The lower end of a model motorcycle's shock hangs on an M2 screw in a fork 4.2 mm wide. This piece joins that screw, the datum, to the piston rod and holds the spring. The rod comes from above with an M1.6 end, 4.5 mm long including its relief, below a 2.47 mm shoulder that sits 10.8 mm above the screw. The spring is 8 mm inside and 10 mm outside, and its end lies 6.2 mm above the screw; it pushes with up to 20 N at full stroke and full preload. At full stroke the damper's end face, with a hole opening to 3 mm round the rod, comes down to the shoulder's level and must be stopped there, with 74 N. The shop makes 3,000 a year.

Eye, spring cup and bump stop fit into one moulding of glass-filled nylon. The eye is 4 mm wide, with 0.1 mm of play each side, and has a 2.1 mm hole. The cup's flange is 10.4 mm across, just over the spring, and a 1 mm high step, 7.8 mm wide at its foot, centres the coil.

A boss of 4.4 mm rises to the rod's shoulder. The damper lands on its end, so the blow goes into the boss and not into the small thread: 74 N on the ring between 3 and 4.4 mm is about 9 MPa. The M1.6 thread is 5.5 mm deep, enough for the rod to reach its shoulder before it bottoms. The mould parts along the shock; a slide forms the rod's hole, which is tapped afterwards.

The model, in CadQuery:

```python
"""Shock eye. Lower eye and spring cup in one, with z up the shock."""

import cadquery as cq

M2_HOLE = 2.1
PITCH = {1.4: 0.3, 1.6: 0.35, 2: 0.4, 3: 0.5}
SHOCK_CUP = 6.2
EYE_TOP, EYE_THREAD, EYE_CORE = 10.8, 5.5, 6.5  # the eye's boss is the bump stop

drilled = True

body = (
    cq.Workplane("XZ")
    .polyline([
        (0, 1.2), (1.9, 1.2), (1.9, SHOCK_CUP - 1.8), (5.2, SHOCK_CUP - 1), (5.2, SHOCK_CUP),
        (3.9, SHOCK_CUP), (3.7, SHOCK_CUP + 1), (2.2, SHOCK_CUP + 1), (2.2, EYE_TOP), (0, EYE_TOP),
    ])
    .close()
    .revolve(360, (0, 0), (0, 1))
)

eye = (
    cq.Workplane("YZ", origin=(-2, 0, 0))
    .circle(4.4 / 2)
    .extrude(4)
    .union(body)
    .cut(cq.Workplane("YZ", origin=(-2, 0, 0)).circle(M2_HOLE / 2).extrude(4))
)
eye = eye.faces(">Z").workplane(origin=(0, 0, EYE_TOP)).hole(1.6 - PITCH[1.6], EYE_CORE)
if drilled:
    eye = eye.faces(">Z").workplane(origin=(0, 0, EYE_TOP)).hole(1.6, EYE_THREAD)

result = eye
```
